Lengthwise wall in a pallet shuttle's frame; it carries lift and travel drive. Positions are (y from mid-length, z from belly).

- Floor top z 3; cover z 158; bulkheads y ±492, slots 25.2 high at z 72, 112.
- Lift bearing housings (±270, 80): spigot 73.95, four M8 on 90; 5.5 kN each.
- Guide blocks y ±355: M8 at ±10, z 50, 106; 6 mm pins z 63, 93.
- Gearmotor: M8 at y 165, 205, z 18, sliding 7.5 each way; fixed M8 at y 170.5, 210.5, z 146.
- M12 switches (-14, 49), (14, 99).
- M4: relay (±33, 21); clamps (-101, 19), (-272, 19); cover stops (±100, 151.5).
- M3: cover switch (-252.7, 146), (-227.3, 146).
- Cable entry (-430, 70): collar 87 x 51, M4 at ±32, ±34.
- Magnets 6 x 6, top edge, y ±350.

Motor leads cross beside the gearmotors; a 40 mm axle at (412, 87). 300 yearly.

This wall is mostly a pattern of accurate holes in one plane, so a flat 10 mm plate of S235 suits it. It is laser-cut, then drilled, tapped and reamed. The two 74 mm housing seats are milled before welding, so that they can take the welding jig's mandrels.

At 5.5 kN, a seat 10 mm long sees 5,500 / (74 × 10) = 7.4 MPa, so thickness is set by threads and stiffness rather than bearing pressure.

Tabs 25 mm high and 8 mm long locate the plate in the bulkheads. The gearmotor's lower screws get slots with 15 mm of travel; its upper screws get fixed threads.

Windows for leads run from z 46 to 116, leaving more than 40 mm of plate above and below. They stop short of the housings. A further window near the +y end, 90 x 98 mm, lets the axle through. The magnets sit in blind holes in the top edge.

CAD program (CadQuery, mm):

```python
"""Right partition, drawn lying flat: x runs along the shuttle from mid-length, y up from the belly, z through the thickness."""

from math import cos, radians, sin
import cadquery as cq

HEIGHT = 160
PLATE = 10
SHEET = 3
COVER = 2
DECK = HEIGHT - COVER  # top of the chassis
BULKHEAD_Y = 492
TAB = 25
TAB_L = 8
TAB_Z = (72, 112)
WINDOW_R, INNER_SILL, OUTER_SILL = 10, 46, 26
MAGNET_D, MAGNET_H, MAGNET_Y = 6, 6, 350
COVER_STOP_Y, COVER_STOP_Z = 100, 151.5  # screw heads inside the centre cover's lips keep it clear of the bars
CLEAR = {3: 3.4, 4: 4.5, 5: 5.5, 6: 6.6, 8: 9, 10: 11, 12: 13.5}
DOWEL_D = 6
SPIGOT_D = 74
HOUSING_CIRCLE = 90
LIFT_Y, LIFT_Z, THROW = 270, 80, 20
STROKE = 2 * THROW
FLAG = dict(z=46, w=52, stem=24, foot=16)
SWITCH_LAP = 3  # each switch is on for so much of the stroke, at its own end
LIFT_SWITCHES = [
    ((FLAG["stem"] - FLAG["w"]) / 2, FLAG["z"] + SWITCH_LAP),
    ((FLAG["w"] - FLAG["stem"]) / 2, FLAG["z"] + FLAG["foot"] + STROKE - SWITCH_LAP),
]  # down, up
POST_Y = 355
BLOCK_H = 80
BLOCK_Z = 38
BLOCK_SCREWS, BLOCK_DOWELS = [(y, z) for y in (-10, 10) for z in (12, BLOCK_H - 12)], (25, BLOCK_H - 25)
MOUNT = dict(offset=10, screws=40, foot_z=18, spacer_z=146)  # offset: toward the battery, clear of the spreading strands
TAKE_UP, LET_OFF = 13, 2  # from where a new chain is taut
MOUNT_SLOT, MOUNT_SHIFT = TAKE_UP + LET_OFF, (TAKE_UP - LET_OFF) / 2
TRAVEL_GEAR = dict(side=1, y=200.5, windows=((-205, -40), (40, 170)))
BRAKE_RELAY_Z = 21
BRAKE_RELAY_SCREWS = [(y, 0) for y in (-33, 33)]
EYE, EYE_HOLES = (31, 16, 11), [(-12.7, -3), (12.7, -3)]
EYE_Z = DECK - 1 - EYE[1] / 2
COVER_SWITCH_Y = -240
ENTRY = dict(y=-430, z=70, window=(88, 52), screws=[(y, z) for y in (-32, 32) for z in (-34, 34)])
LEAD_CLAMP = dict(y=(-101, -272), z=19)  # they hold the battery's leads down, under lift motor and lift shaft


def polar(circle, start=45):
    """Four points on a bolt circle."""
    return [(circle / 2 * cos(radians(start + 90 * k)), circle / 2 * sin(radians(start + 90 * k))) for k in range(4)]


def mirrored(half):
    """A whole outline from its right half."""
    return [*half, *[(-x, y) for x, y in reversed(half)]]


def tabbed(bottom):
    """Outline of a lengthwise plate, with its tabs for the bulkheads."""
    tabs = [(BULKHEAD_Y + out, z + up * TAB / 2) for z in TAB_Z for out, up in ((0, -1), (TAB_L, -1), (TAB_L, 1), (0, 1))]
    return mirrored([(BULKHEAD_Y, bottom), *tabs, (BULKHEAD_Y, DECK)])


def window(x, y, width, height, radius):
    """A rounded window's cutter, centred on (x, y)."""
    return (
        cq.Workplane("XY")
        .box(width, height, PLATE, centered=(True, True, False))
        .edges("|Z")
        .fillet(radius)
        .translate((x, y, 0))
    )


def mount_screws(gear, z, shift=0):
    """Where the two screws of a foot or spacer meet the partition: (y, z)."""
    return [(gear["y"] - gear["side"] * (MOUNT["offset"] + shift + s * MOUNT["screws"] / 2), z) for s in (-1, 1)]


gear = TRAVEL_GEAR
ends = (-1, 1)

plate = (
    cq.Workplane("XY")
    .polyline(tabbed(SHEET))
    .close()
    .pushPoints([(ENTRY["y"] + y, ENTRY["z"] + z) for y, z in ENTRY["screws"]])
    .circle(4 / 2)
    .pushPoints([(e * LIFT_Y, LIFT_Z) for e in ends])
    .circle(SPIGOT_D / 2)
    .pushPoints([(e * LIFT_Y + y, LIFT_Z + z) for e in ends for y, z in polar(HOUSING_CIRCLE)])
    .circle(8 / 2)
    .pushPoints([(e * POST_Y + y, BLOCK_Z + z) for e in ends for y, z in BLOCK_SCREWS])
    .circle(CLEAR[8] / 2)
    .pushPoints([(e * POST_Y, BLOCK_Z + z) for e in ends for z in BLOCK_DOWELS])
    .circle(DOWEL_D / 2)
    .pushPoints([(e * COVER_STOP_Y, COVER_STOP_Z) for e in ends])
    .circle(4 / 2)
    .pushPoints(mount_screws(gear, MOUNT["foot_z"], MOUNT_SHIFT))  # slots to tension the chain
    .slot2D(MOUNT_SLOT + CLEAR[8], CLEAR[8])
    .pushPoints(mount_screws(gear, MOUNT["spacer_z"]))
    .circle(8 / 2)
    .pushPoints(LIFT_SWITCHES)
    .circle(12.5 / 2)
    .pushPoints([(COVER_SWITCH_Y + y, EYE_Z + z) for y, z in EYE_HOLES])
    .circle(3 / 2)
    .pushPoints([(y, LEAD_CLAMP["z"]) for y in LEAD_CLAMP["y"]] + [(y, BRAKE_RELAY_Z + z) for y, z in BRAKE_RELAY_SCREWS])
    .circle(4 / 2)
    .extrude(PLATE)
)

for x0, x1, y0, y1 in [*[(*span, INNER_SILL, 116) for span in gear["windows"]], (384, 474, OUTER_SILL, 124)]:
    plate = plate.cut(window((x0 + x1) / 2, (y0 + y1) / 2, x1 - x0, y1 - y0, WINDOW_R))
plate = plate.cut(window(ENTRY["y"], ENTRY["z"], *ENTRY["window"], 4))

magnets = (
    cq.Workplane("XZ", origin=(0, DECK, PLATE / 2))
    .pushPoints([(e * MAGNET_Y, 0) for e in ends])
    .circle((MAGNET_D + 0.1) / 2)
    .extrude(MAGNET_H)
)

result = plate.cut(magnets)
```
